All the air that cools the drone's eight motors should come in through one opening in the nose. It brings dust, chaff and spray mist, and something has to catch them there.

The place for it is a plastic box behind a barred grille. Inside, the box is 81.0 x 29.0 mm at the bars and widens to 81.3 x 29.3 mm at its open back, 14 mm behind them. Its corners have a radius of about 1.3 mm. The bars stop the part going forward. Nothing stands behind it, and the fans pull it that way, so it has to stay put by itself. Hirers will take it out, rinse it and push it back, often. It gets wet and sees 40 °C. 3,000 a year, plus spares.

Open-cell foam catches dust and droplets through its depth, can be rinsed, and holds itself in by its own spring. A pleated paper element would not survive rinsing.

The block is 84 x 32 mm, so it is squeezed by 3.0 mm at the bars and 2.75 mm at its own back face. The squeeze has to close the edges, where air would otherwise slip past, and resist the fans' pull without a clip. Die-cut soft foam varies by about 1 mm either way. A block of 82 x 30 mm, cut 1 mm small, would be 0.25 mm loose at its back face, let dust past and could be drawn into the body. At 84 x 32 mm at least 1.75 mm of squeeze is left even when it is cut 1 mm small. At 12 mm thick it fills most of the 14 mm depth and stays 2 mm inside the back edge, where the walls still hold it.

Both faces are alike, so it can't be put in the wrong way round. It is cut from sheet with a steel-rule die, with 3 mm corners, which the squeeze presses into the box's smaller ones. The pore size has to be settled by measuring motor temperature with a dirty filter.

The model, in CadQuery:

```python
"""Air filter. Open-cell foam, cut a little larger than its box."""

import cadquery as cq

INTAKE_WINDOW = (85, 33)
GRILLE_WALL = 1.5
FILTER_T, PAD_CORNER_R = 12, 3

GRILLE_ROOM = [size - 2 * GRILLE_WALL - 0.6 for size in INTAKE_WINDOW]
width = GRILLE_ROOM[0] + 2.6  # 3 mm over the box at the bars: die-cut foam may come out 1 mm small
length = GRILLE_ROOM[1] + 2.6
thickness = FILTER_T

sheet = (
    cq.Workplane("XY")
    .rect(width, length)
    .extrude(thickness)
    .edges("|Z")
    .fillet(PAD_CORNER_R)
)

result = sheet
```
